- Carries a drone's arm socket from the end of a frame rib, and lets the arm's leads through.
- Datum: the inner end of the rib's head, x = 0, with x outward along the arm.
- Rib: upright 5052 aluminium plate, 1.5 mm thick. Its head runs from x = 0 to 28 and stands 16.5 mm above and below the arm's axis.
- Socket: a round sleeve of 28.3 mm bore, open at x = 70, closed by a web at x = 84.
- Inside: two 3 mm leads, one 1.6 mm lead, and the rear of a 16 mm connector from x = 73 outward.
- Load: 27 N upward at x = 376, repeated in every flight.
- Dry, inside a closed body.
- 1,200 a year.

The load bends the tube most where the rib ends: 27 x (376 - 28) = 9.4 N m. Less its two slots, a 28 x 1 tube has 511 mm³ there, so the stress is 18 MPa, low enough even for metal softened by welding. Its 26 mm bore clears the connector by 5 mm all round.

6061-T6 welds to the 5052 rib and comes as drawn tube, so the piece is sawn 84 mm long, to end on the socket's web. The outside fits the sleeve with 0.15 mm a side for adhesive.

Two slots, 1.6 mm wide and opposite each other, are milled in from the inner end. They reach 28.8 mm, just past the rib's head. The rib slides in upright and stands 2.5 mm proud of the tube above and below, which gives a land for the weld. The leads pass beside the rib.

The part in CadQuery (millimetres):

```python
"""Root tube. X counts from the drone's centre: the brief's x = 0 is at 124 here."""

import cadquery as cq

GLUE = 0.1  # the rib's play in its slots, before welding
SOCKET_WEB = 208
THIN_SHEET = 1.5
RIB_HEAD = (124, 152)
ROOT_D = 28
ROOT_WALL = 1
ROOT_SLOT = THIN_SHEET + GLUE

slot = (
    cq.Workplane("XY")
    .center(RIB_HEAD[0], 0)
    .slot2D(2 * (RIB_HEAD[1] - RIB_HEAD[0]) + ROOT_SLOT, ROOT_SLOT)
    .extrude(ROOT_D, both=True)
)

root = (
    cq.Workplane("YZ")
    .workplane(offset=RIB_HEAD[0])
    .circle(ROOT_D / 2)
    .circle(ROOT_D / 2 - ROOT_WALL)
    .extrude(SOCKET_WEB - RIB_HEAD[0])
    .cut(slot)
)

result = root
```
